Leads run through the hollow motor shaft of a robot's wrist joint, and the shaft turns at 3,000 rpm. Something has to keep them apart, and also carry the magnetic ring that reports the joint's angle. It is fixed in the output hub: measured from the hub's inner face, the hub's bore is 12.1 mm across for the first 8 mm. The shaft's bore, 13 mm, runs from 11.5 to 73.5 mm. The magnetic ring, bore 12.05 mm, sits from 78.1 to 81.1 mm and is read from the side. A cable of 3.2 mm passes through and bends over the far end. Fifteen a year, inside a sealed joint.

A thin drawn tube does both jobs. Outside it is 12 mm, which fits the hub and the magnetic ring with room for adhesive, and keeps 0.5 mm from the spinning shaft all round.

The material is 6061-T6 because it is not magnetic: a steel tube would draw the ring's field inward, away from the sensor. The wall is 1 mm, which leaves a 10 mm bore, wide enough to thread the cable through easily.

Only the hub holds the tube, over 8 mm, so it must be straight; drawn tube is, and it needs no machining beyond two saw cuts. It must also be glued in straight. The hub's 0.1 mm of play over 8 mm would let the tube lean about 0.9 mm by the shaft's far end, where the gap is only 0.5 mm, so a jig holds the tube's far end on the hub's axis until the glue has set. Drawn tube can also be some 0.08 mm over size, and the magnetic ring leaves 0.05 mm, so the ring is tried on the tube before sawing and a tight end is eased with emery cloth. At 84.1 mm it ends 3 mm past the magnetic ring, which gives a fillet of glue somewhere to sit. Both ends are tumbled afterwards, since the cable bends over one of them and a sawn edge would cut its sheath.

The part in FreeCAD (millimetres):

```python
"""Small cable tube."""

import FreeCAD as App
import Part
from FreeCAD import Vector

hub_web = 2.5
motor_top, plate_t = 54, 5
tube_d, tube_wall = 12, 1
PILLAR = 15
BOARD_T = 1.6
plate_top = motor_top + plate_t
board_z = plate_top + PILLAR
tube_top = board_z + BOARD_T + 6

height = tube_top + hub_web
outer = Part.makeCylinder(tube_d / 2, height)
inner = Part.makeCylinder(tube_d / 2 - tube_wall, height)

result = outer.cut(inner)
Part.show(result)
```
